The lower middle of a patrol robot's frame holds a 9 kg battery, 200 mm wide (fore and aft), 440 long (across) and 96 high, which slides in from the right and can press on the floor with 265 N over a bump. Measured from the ground under the robot's centre, an electronics tray rests at 308 mm and is held at four points, 133 fore and aft by 244 to each side; upright plates for the axles are joined to the front and rear walls at 148, from 192 mm up; sheets close both sides at 254; and two cross webs, 36 to each side, carry the axle loads. Tyres 200 across and 70 wide steer about upright axes 247 fore and aft and 210 to each side and rise 21 mm from an axle height of 100; spray gets in, and 60 are needed a year.

One folded sheet can be floor, walls and tray seat at once, so I laser-cut it from 1.9 mm S235 and give it six bends. It welds readily to the plates, webs and side sheets.

A raised, steering tyre sweeps to within 144 mm of the centre, so straight walls at 148 would be struck. Below 190 mm the walls therefore slope in to a floor 220 wide, at 124 mm. On that span the battery causes 265 × 220/8 = 7,290 N mm. Over its 440 mm length the sheet has 265 mm³, so it sees 28 MPa.

Lips 36 mm wide turn inward at 308. They stiffen the walls and take four M5 clinch nuts for the tray. A 6 mm drain at each end of the floor lets water out. The whole is powder coated after welding.

CAD program (CadQuery, mm):

```python
"""Tub."""

import cadquery as cq

SKIN = 1.9
SHEET = 3.04
CLINCH = {4: (5.4, 7.9, 2), 5: (6.4, 8.7, 2), 6: (8.7, 11, 4)}  # self-clinching nuts: the hole, and the body's diameter and height
SEAM_X = 155
BELLY_Z, BELLY_X, KNEE_Z, TUB_TOP, TUB_Y, TUB_LIP = 124, 110, 190, 308, 254, 36
FRAME_X = SEAM_X - 4  # the outer faces of the upright axle plates, which lie on the tub's front and rear walls
TUB_X, TUB_T = FRAME_X - SHEET, SKIN
DRAIN_D = 6
TRAY_FIXING = (133, 244)

TUB = [(BELLY_X, BELLY_Z), (TUB_X, KNEE_Z), (TUB_X, TUB_TOP)]
BATTERY_Z = BELLY_Z + TUB_T

# the folded sheet, open at both ends and between the lips
tub = (
    cq.Workplane("XZ", origin=(0, TUB_Y, 0))
    .polyline(TUB + [(-x, z) for x, z in TUB[::-1]])
    .close()
    .extrude(2 * TUB_Y)
    .edges("|Y")
    .fillet(2.4 + TUB_T)
    .faces("<Y or >Y")
    .shell(-TUB_T)
)
opening = cq.Workplane("XY", origin=(0, 0, TUB_TOP)).box(2 * (TUB_X - TUB_LIP), 2 * TUB_Y + 2, 4 * TUB_T)
tub = tub.cut(opening)

tray_holes = (
    cq.Workplane("XY", origin=(0, 0, TUB_TOP))
    .rarray(2 * TRAY_FIXING[0], 2 * TRAY_FIXING[1], 2, 2)
    .circle(CLINCH[5][0] / 2)
    .extrude(-TUB_T)
)
tub = tub.cut(tray_holes)

# a drain at each end
drain = cq.Workplane("XY", origin=(60, -235, BATTERY_Z)).circle(DRAIN_D / 2).extrude(-TUB_T)
notch = (
    cq.Workplane("XY", origin=(0, TUB_Y, BELLY_Z))
    .rect(DRAIN_D, 2 * DRAIN_D)
    .extrude(TUB_T)
    .edges("|Z")
    .fillet(2)
)

result = tub.cut(drain).cut(notch)
```
